The upper half of a bedside machine turns on an upright pin, by hand, a few times a day. This part is the bearing between pin and turning plate, and also the face that stops the plate from lifting.

Heights are from the plate's underside.
- Pin: 21.94 mm in diameter.
- Plate: steel, 6 thick, with a 25 mm bore; around it a recess 35 across leaves a face at 5.5.
- A fixed cap, 34 across, sits on the pin with its underside at 7.6.
- A fixed steel face lies 0.5 below the plate; nothing may rub on it.
- Lift of the plate under the cap: about 0.1 mm.
- The overhanging arm tilts the plate with 100 N·m, which presses about 1.5 kN against one side of the cap.
- 150 a year; grease is allowed.

Steel plate on a steel pin would gall at slow, loaded turns, so the bush is phosphor bronze, greased.

The sleeve is 25.04 mm in diameter and presses into the 25 mm bore. The bore is 22.00; even if pressing closes it by the full 0.04, it still has 0.02 of play on the pin. The sleeve ends 0.2 above the plate's underside, clear of the fixed face below.

The flange runs under the cap. It lies on the face at 5.5 and is 2.0 thick, so its top comes to 7.5 and leaves the 0.1 of lift. At 34 mm it matches the cap and clears the recess. If half its ring carries the 1.5 kN, the pressure is 1,500 / 264 = 6 MPa, which is low for bronze.

It is turned from bar, with seat and bore in one chucking so that they are concentric. The flange's running face follows.

The model, in build123d:

```python
"""Swivel bush. Pressed into the plate and greased. Its flange runs under the cap. z = 0 is the plate's top, 6 above its underside."""

from build123d import *

SWIVEL_PIN = 22
SWIVEL_BUSH = 25
SWIVEL_FLANGE = 2
SWIVEL_THICK = 6
SWIVEL_CAP = 34
SWIVEL_LAND = 5.5


def outline(points, plane=Plane.XY, radius=0):
    """A closed outline. A point may carry its own corner radius as a third number."""
    area = sum(a[0] * b[1] - a[1] * b[0] for a, b in zip(points, [*points[1:], points[0]]))
    with BuildSketch(plane) as sketch:
        Polygon(*[p[:2] for p in points[:: 1 if area > 0 else -1]], align=None)
        for p in points:
            if r := p[2] if len(p) > 2 else radius:
                fillet(sketch.vertices().sort_by_distance((*p[:2], 0))[0], r)
    return sketch.sketch


def section(points):
    """Half the section of a turned piece, in radius and z."""
    return outline(points, Plane.XZ)


bore, body, rim = SWIVEL_PIN / 2, (SWIVEL_BUSH + 0.04) / 2, SWIVEL_CAP / 2
foot, land = 0.2 - SWIVEL_THICK, SWIVEL_LAND - SWIVEL_THICK
with BuildPart() as part:
    revolve(section([(bore, foot), (body - 0.4, foot), (body, foot + 0.4), (body, land), (rim, land), (rim, land + SWIVEL_FLANGE), (bore, land + SWIVEL_FLANGE)]))

result = part.part
```
